Rubber tracks on a slope mower are driven by a toothed ring, which wears and must be replaceable without its hub. The track has 72 mm pitch, measured at cords 15.4 mm outside its inner face, with openings 40 mm long and 28 wide through its 25 mm thickness, and guide horns that leave 32 mm between them; the hub offers a 191.94 mm spigot, 8 mm long, and seven M10 threads on a 216 mm circle, and the gearing needs 14 teeth. Torque peaks at 1,800 N m, soil and sand grind between teeth and track, and 600 are needed a year.

Fourteen pitches of 72 mm make a pitch radius of 160.4 mm. Less the 15.4 mm to the cords, the track's inner face lies at 145 mm, and that is the ring's root radius.

The profile is flat, so I cut it by laser from 20 mm C45. That leaves 6 mm to the horns on each side and 4 mm in the openings. The steel takes induction hardening to 50 HRC, which the grit calls for; the middle stays tough.

Teeth rise 22 mm to a 167 mm radius and stay inside the track's thickness. They taper, with rounded tips, so that they enter and leave the 40 mm openings freely.

If one tooth takes the whole 11.2 kN at the cords, its root bends with 172 N m. At 32 × 20 mm that is about 50 MPa, and 5 mm fillets ease the corner.

A 192.3 mm bore slips over the spigot, and seven 11 mm holes take the screws.

The part in CadQuery (millimetres):

```python
"""Sprocket."""

import math
import cadquery as cq

CLEAR = {3: 3.4, 4: 4.5, 5: 5.5, 6: 6.6, 8: 9, 10: 11, 12: 13.5, 14: 15.5, 16: 17.5}
SPROCKET_R = 145
TOOTH_R = 167
TEETH = 14
SPROCKET_T = 20
HUB_SPIGOT = 192
SPROCKET_PCD = 216
SPROCKET_BOLTS = 7


def make_sprocket():
    body = cq.Workplane("XY").circle(SPROCKET_R).extrude(SPROCKET_T / 2, both=True)
    tooth = (
        cq.Workplane("XY")
        .polyline([(SPROCKET_R - 6, -18), (TOOTH_R, -8), (TOOTH_R, 8), (SPROCKET_R - 6, 18)])
        .close()
        .extrude(SPROCKET_T / 2, both=True)
        .edges("|Z").edges(">X")
        .fillet(6)
    )
    for k in range(TEETH):
        body = body.union(tooth.rotate((0, 0, 0), (0, 0, 1), 360 * k / TEETH))
    body = (
        body.edges("|Z")
        .filter(lambda e: abs(math.hypot(e.Center().x, e.Center().y) - SPROCKET_R) < 0.01)
        .fillet(5)
    )
    return (
        body.faces(">Z")
        .workplane(origin=(0, 0, 0))
        .hole(HUB_SPIGOT + 0.3)
        .faces(">Z")
        .workplane(origin=(0, 0, 0))
        .polarArray(SPROCKET_PCD / 2, 0, 360, SPROCKET_BOLTS)
        .hole(CLEAR[10])
    )


result = make_sprocket()
```
